- Fixed inside the door of a compass lamp's box, it lets a screw from the side wall hold the door shut.
- Datum: the door's hinge axis. "Across" runs over the closed door, "in" runs into the box.
- Door: 1.2 mm brass, inner face 1.6 mm outward of the datum.
- Catch pin: 3.4 mm across, pointing at the hinge, axis 11.8 in. Its full width reaches to 62.6 across.
- The pin comes out of a boss whose face is at 67.5 across. The opening door must carry this part past it.
- Dimmer on the door: 24 mm across, centred 38.8 across and 9 mm below the pin.
- The door's foam gasket has to be held squeezed by 0.6 mm.
- Load: 18 N outward at the pin, from a 30 N pull on the door at the dimmer.
- Salt air, no iron, 300 a year.

An angle of 1.5 mm brass strip, 12 mm wide, fits between pin tip and boss: its arm lies from 63 to 64.5 across.

When the door opens, the arm's end swings towards the boss. The arm stops 5.5 mm past the pin's axis, and its corner then stays 0.7 mm short of the boss's face.

The pin's hole is 4.2 mm, for an easy entry, and is set 0.35 mm towards the door. The pin therefore bears on the hole's far side and keeps the gasket squeezed, with only 0.05 mm of slack.

The foot turns towards the hinge, ends short of the dimmer and is soldered flat to the door over about 8 x 12 mm. The 18 N acts some 6 mm from the middle of that patch and peels it with about 1 MPa. The strip, brass C260, is laser cut, folded to a 1.5 mm inside radius and bronzed.

The part in FreeCAD (millimetres):

```python
"""Tongue.

The origin lies on the door's inner face, 64.5 mm across from the hinge axis and level with the pin's axis.
X points out of the box, Y towards the hinge and Z up.
BOX_X, DOOR_X and CATCH_X count outward from the compass's middle, where the hinge axis is at 150.3.
"""

import math

import FreeCAD as App
import Part
from FreeCAD import Vector

STRIP = 1.5
GAP = 0.05
FOAM_T = 2
FOAM_SQUEEZE = 0.6
BOX_X = 150.5
DOOR_X = BOX_X + FOAM_T - FOAM_SQUEEZE
CATCH_X = 138.5
CATCH_PIN = 3.4
TONGUE_W = 12
TONGUE_END = 5.5
TONGUE_FOOT = 11
TONGUE_HOLE = 4.2
TONGUE_TIP = CATCH_X - TONGUE_END - DOOR_X
TONGUE_BEND = 2 * STRIP  # outside radius
TONGUE_EYE = CATCH_X - DOOR_X + (TONGUE_HOLE - CATCH_PIN) / 2 - GAP  # off the screw's axis, which draws the door on to its gasket


def bend_middle(radius):
    d = radius * math.sqrt(0.5)
    return Vector(-TONGUE_BEND + d, TONGUE_BEND - d, 0)


p1 = Vector(TONGUE_TIP, 0, 0)
p2 = Vector(-TONGUE_BEND, 0, 0)
p3 = Vector(0, TONGUE_BEND, 0)
p4 = Vector(0, TONGUE_FOOT, 0)
p5 = Vector(-STRIP, TONGUE_FOOT, 0)
p6 = Vector(-STRIP, TONGUE_BEND, 0)
p7 = Vector(-TONGUE_BEND, STRIP, 0)
p8 = Vector(TONGUE_TIP, STRIP, 0)

profile = Part.Wire([
    Part.LineSegment(p1, p2).toShape(),
    Part.Arc(p2, bend_middle(TONGUE_BEND), p3).toShape(),
    Part.LineSegment(p3, p4).toShape(),
    Part.LineSegment(p4, p5).toShape(),
    Part.LineSegment(p5, p6).toShape(),
    Part.Arc(p6, bend_middle(TONGUE_BEND - STRIP), p7).toShape(),
    Part.LineSegment(p7, p8).toShape(),
    Part.LineSegment(p8, p1).toShape(),
])
profile.translate(Vector(0, 0, -TONGUE_W / 2))
tongue = Part.Face(profile).extrude(Vector(0, 0, TONGUE_W))

eye = Part.makeCylinder(
    TONGUE_HOLE / 2, 4 * STRIP, Vector(TONGUE_EYE, -2 * STRIP, 0), Vector(0, 1, 0)
)

result = tongue.cut(eye)
Part.show(result)
```
